Between the barrel of an electric cylinder and its motor, this housing holds the screw's thrust bearings and encloses the coupling. Heights are from the barrel's top face. The barrel is 43 mm square with a 32 mm H7 bore and M4 threads at ±15, 12 deep. Two bearings, 26 mm outside and 8 wide each, start at 7; an M28 × 1 retainer with 6.5 mm of thread clamps them from below, its outer face at −3. The coupling is 20 mm in diameter, from 30.5 to 55.5. Its clamp screws lie 6.25 mm right of the axis, reached from the rear at 34.75 and from the front at 51.25. The motor's face sits at 64: 57 mm square, with a 38.1 mm pilot 1.6 high and M4 screws on a 47.14 mm square. Thrust reaches 660 N either way at a stall. Build rate is 200 a year, for indoor use.

Barrel, bearings and motor must share one axis, so the fits decide how this is made. I mill it from square 6061 bar and cut the spigot, joint face, retainer thread and bearing seat in one set-up.

The spigot is 31.96 mm in diameter and 3 mm long, and centres in the barrel's bore. Above the 26 mm seat a 3 mm shoulder, open to 22 mm, backs the outer rings. At 660 N its shear is 660 / (π × 26 × 3) = 2.7 N/mm². The coupling turns in a 30 mm bore, and a 38.15 mm recess locates the motor.

Outside, a 41 mm neck widens to 57 mm to meet the motor. Screws to the barrel drop down 8 mm counterbores from the motor's side and clamp 25 mm of metal, so no outer flange is needed. Holes of 4.6 mm at front and rear let a key reach the coupling's clamp screws; a second front hole mirrors the first.

CAD program (CadQuery, mm):

```python
"""Coupling housing."""

import math

import cadquery as cq

LEAD_IN = 0.5
EDGE_BREAK = 0.3  # on the milled edges that a hand meets
PITCH = {2: 0.4, 2.5: 0.45, 3: 0.5, 4: 0.7, 5: 0.8, 6: 1}
FINE = 1  # the pitch of every thread from M8 up
CLEARANCE = {2.5: 2.9, 3: 3.4, 4: 4.5, 5: 5.5, 6: 6.6}
COUNTERBORE = {4: 8, 6: 11}


def corners(x, y):
    return [(-x, -y), (x, -y), (x, y), (-x, y)]


BARREL_L = 188
BARREL_Z = 313
BARREL_TOP = BARREL_Z + BARREL_L
BORE_D = 32
SPIGOT_L, SPIGOT_PLAY = 3, 0.04  # the housing is centred by the barrel's bore itself
TIE_SCREWS = corners(15, 15)
NECK_W, NECK_CORNER, NECK_H, TAPER_TOP, FACET_TOP = 41, 1, 15, 31, 49
HOUSING_W, HOUSING_CORNER, HOUSING_H = 57, 1.5, 64
KEY_HOLE_D, KEY_HOLE_X = 4.6, 6.25
BEARING_D = 26
BEARING_W = 8
BEARING_Z = 7
BEARING_TOP = BEARING_Z + 2 * BEARING_W
SHOULDER_D, SHOULDER_T, ROOM_D, TIE_GRIP = 22, 3, 30, 25
RETAINER_D = 28
RETAINER_TAP = 8
RETAINER_CORE = 9.8
MOTOR_HOLES = 47.14
MOTOR_SCREWS, MOTOR_TAP = corners(MOTOR_HOLES / 2, MOTOR_HOLES / 2), 11.5
PILOT_SEAT = (38.15, 2)  # diameter, depth
JOURNAL_L = 23.5
SCREW_Z = BARREL_TOP + BEARING_Z
COUPLING_L = 25
HUB_L = 8.5
COUPLING_Z = SCREW_Z + JOURNAL_L
FRONT_KEY_Z = COUPLING_Z + COUPLING_L - HUB_L / 2 - BARREL_TOP
REAR_KEY_Z = COUPLING_Z + HUB_L / 2 - BARREL_TOP


def turned(*points):
    """A turned piece from the (diameter, z) pairs of its half section."""
    return (
        cq.Workplane("XZ")
        .polyline([(d / 2, z) for d, z in points])
        .close()
        .revolve(360, (0, 0, 0), (0, 1, 0))
    )


def flared(neck, width, top):
    """A long bar with the housing's outline: the neck's width, then a taper up to the full width."""
    a, b = neck / 2, width / 2
    return (
        cq.Workplane("XZ")
        .polyline([(-a, 0), (a, 0), (a, NECK_H), (b, top), (b, HOUSING_H), (-b, HOUSING_H), (-b, top), (-a, NECK_H)])
        .close()
        .extrude(HOUSING_W, both=True)
    )


def drill_depth(d, tap_depth):
    """How deep the tap drill's full diameter goes."""
    return tap_depth + 1.6 * PITCH[d]


def tapped(d, depth):
    """The room of a blind tapped hole that enters along -z."""
    core, drilled = d - PITCH[d], drill_depth(d, depth)
    return turned((0, 0), (d, 0), (d, -depth), (core, -depth), (core, -drilled), (0, -drilled - 0.3 * core))


# Four flats and four corner facets, all tapering out from the neck
flats = flared(NECK_W, HOUSING_W, TAPER_TOP)
facets = flared(math.sqrt(2) * (NECK_W - NECK_CORNER), math.sqrt(2) * (HOUSING_W - HOUSING_CORNER), FACET_TOP)
housing = (
    flats.intersect(flats.rotate((0, 0, 0), (0, 0, 1), 90))
    .intersect(facets.rotate((0, 0, 0), (0, 0, 1), 45))
    .intersect(facets.rotate((0, 0, 0), (0, 0, 1), 135))
)
housing = housing.faces("<Z or >Z").edges().chamfer(EDGE_BREAK)

spigot = BORE_D - SPIGOT_PLAY
housing = housing.union(
    turned((0, 0), (spigot, 0), (spigot, LEAD_IN - SPIGOT_L), (spigot - 2 * LEAD_IN, -SPIGOT_L), (0, -SPIGOT_L))
)

# Retainer thread, bearing seat, shoulder, coupling room and motor pilot
thread, core, pilot = RETAINER_TAP - SPIGOT_L, RETAINER_CORE - SPIGOT_L, HOUSING_H - PILOT_SEAT[1]
housing = housing.cut(
    turned(
        (0, -SPIGOT_L), (RETAINER_D, -SPIGOT_L), (RETAINER_D, thread), (RETAINER_D - FINE, thread), (RETAINER_D - FINE, core),
        (BEARING_D, core + LEAD_IN), (BEARING_D, BEARING_TOP), (SHOULDER_D, BEARING_TOP), (SHOULDER_D, BEARING_TOP + SHOULDER_T),
        (ROOM_D, BEARING_TOP + SHOULDER_T), (ROOM_D, pilot), (PILOT_SEAT[0], pilot), (PILOT_SEAT[0], HOUSING_H - LEAD_IN),
        (PILOT_SEAT[0] + 2 * LEAD_IN, HOUSING_H), (0, HOUSING_H),
    )
)

top = cq.Workplane("XY", origin=(0, 0, HOUSING_H))
housing = (
    housing.copyWorkplane(top)
    .pushPoints(TIE_SCREWS)
    .cboreHole(CLEARANCE[4], COUNTERBORE[4], HOUSING_H - TIE_GRIP)
)
motor_hole = tapped(4, MOTOR_TAP).val()
housing = housing.cut(top.pushPoints(MOTOR_SCREWS).eachpoint(lambda loc: motor_hole.moved(loc), True))

# Key holes for the coupling's clamp screws
housing = (
    housing.copyWorkplane(cq.Workplane("XZ", origin=(0, -HOUSING_W / 2, FRONT_KEY_Z)))
    .pushPoints([(-KEY_HOLE_X, 0), (KEY_HOLE_X, 0)])
    .cskHole(KEY_HOLE_D, KEY_HOLE_D + 2 * LEAD_IN, 90, HOUSING_W / 2)
    .copyWorkplane(cq.Workplane("ZX", origin=(KEY_HOLE_X, HOUSING_W / 2, REAR_KEY_Z)))
    .pushPoints([(0, 0)])
    .cskHole(KEY_HOLE_D, KEY_HOLE_D + 2 * LEAD_IN, 90, HOUSING_W / 2)
)

result = housing
```
